- Holds a bus servo upright on a flat seat at three joints of a robot arm. Thirty a year.
- Datum: the servo's output axis (z) and the middle between its faces. The seat is 42 mm from the axis, on the tail's side.
- Seat: four M3 holes on a 14 mm circle; one seat has a central pin 6.8 mm across and 1.2 high. Screw heads up to 3 mm high must fit under the servo.
- Servo: 24.7 mm wide, 29 between faces, tail 35.1 from the axis. M2 holes at x ±10.25, 29 mm from the axis on the front face and 32.75 on the back. Both faces have a raised cover, 14 wide and 1.5 high, ending 34 mm from the axis.
- A link swings past outside, its inner faces 18.6 mm from the middle.
- Stall torque 2.9 N m about the axis.

The tight place is beside the servo: from its face at 14.5 mm to the swinging link at 18.6 mm there are 4.1 mm for metal and screw heads. Sheet of 1.52 mm with M2 pan heads of 1.6 mm ends at 17.6 mm, 1 mm clear. A 3 mm plate would reach 19.1 mm and hit the link.

So the foot is a U of 5052-H32, laser cut, bent twice and anodised black. It is 26 mm wide with legs 17 mm high. Each leg is a fork with a 14.6 mm slot, which lets it lie flat on the case around the raised cover. The two legs have their holes at different heights, as the servo has.

The web's inner face is 5.4 mm below the tail, enough for the 3 mm heads. A 7 mm hole in its middle takes the pin.

At stall the four M2 screws share the torque: 2.9/(2 × 0.0205) = 71 N each, across the screw.

The part in FreeCAD (millimetres):

```python
"""Servo foot."""

import math
import FreeCAD as App
import Part
from FreeCAD import Vector

SIDES = (-1, 1)
SHEET = 1.52  # the foot's sheet thickness
BEND_R = 2
M2_CLEAR = 2.4
M3_CLEAR = 3.4
SERVO_T = 29
SERVO_TAIL = 35.1
SERVO_FACE = SERVO_T / 2
SERVO_HOLE_X = 10.25
SERVO_HOLES = [(side * SERVO_HOLE_X, -29) for side in SIDES]  # the tail's pair on the horn's side
SERVO_BACK_HOLES = [(side * SERVO_HOLE_X, -32.75) for side in SIDES]  # and on the back
RIDGE_W = 14
RIDGE_END = -34
RIDGE_PLAY = 0.3
HORN_PCD = 14
HORN_HOLE = 7
HORN_HOLES = [(x * HORN_PCD / 2 * math.cos(math.pi / 4), y * HORN_PCD / 2 * math.sin(math.pi / 4)) for x in SIDES for y in SIDES]
FOOT_DROP, FOOT_W, FOOT_LEG = 42, 26, 17


def bent_block(bottom, top, half, radius):
    """A block as wide as the foot, with its two bottom edges rounded."""
    block = Part.makeBox(FOOT_W, top - bottom, 2 * half, Vector(-FOOT_W / 2, bottom, -half))
    edges = [e for e in block.Edges if e.BoundBox.XLength > 1 and e.CenterOfMass.y < bottom + 0.01]
    return block.makeFillet(radius, edges)


def horn_pattern():
    along = Vector(0, 1, 0)
    holes = [Part.makeCylinder(HORN_HOLE / 2, SHEET, Vector(0, -FOOT_DROP, 0), along)]
    for x, z in HORN_HOLES:
        holes.append(Part.makeCylinder(M3_CLEAR / 2, SHEET, Vector(x, -FOOT_DROP, z), along))
    return holes


def ridge_room(half):
    """The room that clears the raised cover on a servo's face."""
    width = RIDGE_W + 2 * RIDGE_PLAY
    room = Part.makeBox(width, SERVO_TAIL, 2 * half, Vector(-width / 2, RIDGE_END - RIDGE_PLAY, -half))
    return room.makeFillet(2, [e for e in room.Edges if e.BoundBox.ZLength > 1])


out, top = SERVO_FACE + SHEET, FOOT_LEG - FOOT_DROP
foot = bent_block(-FOOT_DROP, top, out, BEND_R + SHEET)
foot = foot.cut(bent_block(-FOOT_DROP + SHEET, top, SERVO_FACE, BEND_R))
foot = foot.cut(ridge_room(out))  # each leg is a fork
tips = [e for e in foot.Edges if e.CenterOfMass.y > top - 0.01 and e.BoundBox.XLength < 0.01]
foot = foot.makeFillet(2, tips)

holes = horn_pattern()
for places, side in ((SERVO_HOLES, 1), (SERVO_BACK_HOLES, -1)):
    for x, y in places:
        holes.append(Part.makeCylinder(M2_CLEAR / 2, out, Vector(x, y, 0), Vector(0, 0, side)))

result = foot.cut(holes)
Part.show(result)
```
